A carriage runs 740 mm each way at up to 1.5 m/s and tows the end of a cable-carrying energy chain, which needs a seat in front of it. With the middle of the chain's end bracket as datum, the bracket is 89 mm wide across the travel and has two 5.5 mm holes 20 mm to each side in that direction, through a 4 mm floor; the carriage's upright face is 133 mm behind, with M8 threads 20 and 50 mm above the seat. The chain loads the seat with 40 N downward and 50 N along the travel, indoors in dust; twenty a year are required.

Seat and carriage face stand at right angles, so one fold makes the arm: a level tongue for the chain and an upright leg for the carriage.

It is 4 mm mild steel, 50 mm wide. The tongue runs from the leg to 44.5 mm beyond the datum, so the bracket is supported over its full width. Two M5 threads at ±20 mm hold the bracket; 4 mm of steel gives five threads.

The leg rises 65 mm and has 9 mm holes at 20 and 50 mm for M8 screws. The inside bend has a radius of 8 mm, and the lower screw's head starts at 13.5 mm, clear of it.

Downward, 40 N at about 125 mm gives 5 N m over 133 mm³, or 38 MPa at the bend. Along the travel the tongue's 50 mm width works on edge, and 50 N gives only 4 MPa there. The leg takes the same pull as twist: 50 N at 131 mm is 6.6 N m, or about 25 MPa in shear, where mild steel yields at about 135 MPa.

CAD program (build123d, mm):

```python
"""Travel arm."""

import math
from build123d import *

UP, DOWN, LEFT, RIGHT, FRONT, BACK = (Vector(v) for v in ((0, 0, 1), (0, 0, -1), (-1, 0, 0), (1, 0, 0), (0, -1, 0), (0, 1, 0)))
SIDES = (-1, 1)
BEND = 2  # inside radius of every fold, in sheet thicknesses
LINK_IN = 65
LINK_SIDE = 12
END_SCREWS = [(0, s * 20) for s in SIDES]
ARM_W = 50
ARM_T = 4
BEAM_W = 150
SEAT_FACE = 13
BLOCK_H = 45
ARM_SCREW_ZS = (20, 50)


def bores(plane, points, d, depth):
    """Cutters for round holes that go from a plane against its normal."""
    return [Solid.make_cylinder(d / 2, depth, Plane(plane.from_local_coords((*p, 0)), z_dir=-plane.z_dir)) for p in points]


def fold_face(points, t, r):
    """Section of a sheet whose middle follows the points, with bends of inside radius r."""
    points = [Vector(p) for p in points]
    ways = [(b - a).normalized() for a, b in zip(points, points[1:])]
    skins = []
    for off in (t / 2, -t / 2):
        at, edges = points[0] + UP.cross(ways[0]) * off, []
        start = at
        for corner, a, b in zip(points[1:], ways, ways[1:]):
            turn = math.atan2(a.cross(b).Z, a.dot(b))
            back = (r + t / 2) * math.tan(abs(turn) / 2)
            centre = corner - a * back + UP.cross(a) * math.copysign(r + t / 2, turn)
            first, last = corner - a * back + UP.cross(a) * off, corner + b * back + UP.cross(b) * off
            middle = centre + (first + last - centre * 2).normalized() * (first - centre).length
            edges += [Edge.make_line(at, first), Edge.make_three_point_arc(first, middle, last)]
            at = last
        end = points[-1] + UP.cross(ways[-1]) * off
        skins.append((start, end, [*edges, Edge.make_line(at, end)]))
    (a0, a1, left), (b0, b1, right) = skins
    return Face(Wire([*left, Edge.make_line(a1, b1), *right, Edge.make_line(b0, a0)]))


def folded(points, t, length, plane=Plane.YZ, r=None):
    """A sheet folded to one section, drawn on the plane and centred on it."""
    with BuildPart() as sheet:
        with BuildSketch(plane):
            add(fold_face(points, t, r or BEND * t))
        extrude(amount=length / 2, both=True)
    return sheet.part


def drilled(blank, *cutters):
    with BuildPart() as piece:
        add(blank)
        add([cutter for some in cutters for cutter in some], mode=Mode.SUBTRACT)
    return piece.part


CARRIAGE_Y = SEAT_FACE + BLOCK_H
reach = CARRIAGE_Y + BEAM_W / 2
screws = ARM_SCREW_ZS

y, far = reach - ARM_T / 2, screws[-1] + math.copysign(15, screws[-1])
blank = folded([(-LINK_IN / 2 - LINK_SIDE, -ARM_T / 2), (y, -ARM_T / 2), (y, far)], ARM_T, ARM_W)

result = drilled(blank, bores(Plane.XY, END_SCREWS, 5, ARM_T), bores(Plane.XZ.offset(ARM_T - reach), [(0, z) for z in screws], 9, ARM_T))
```
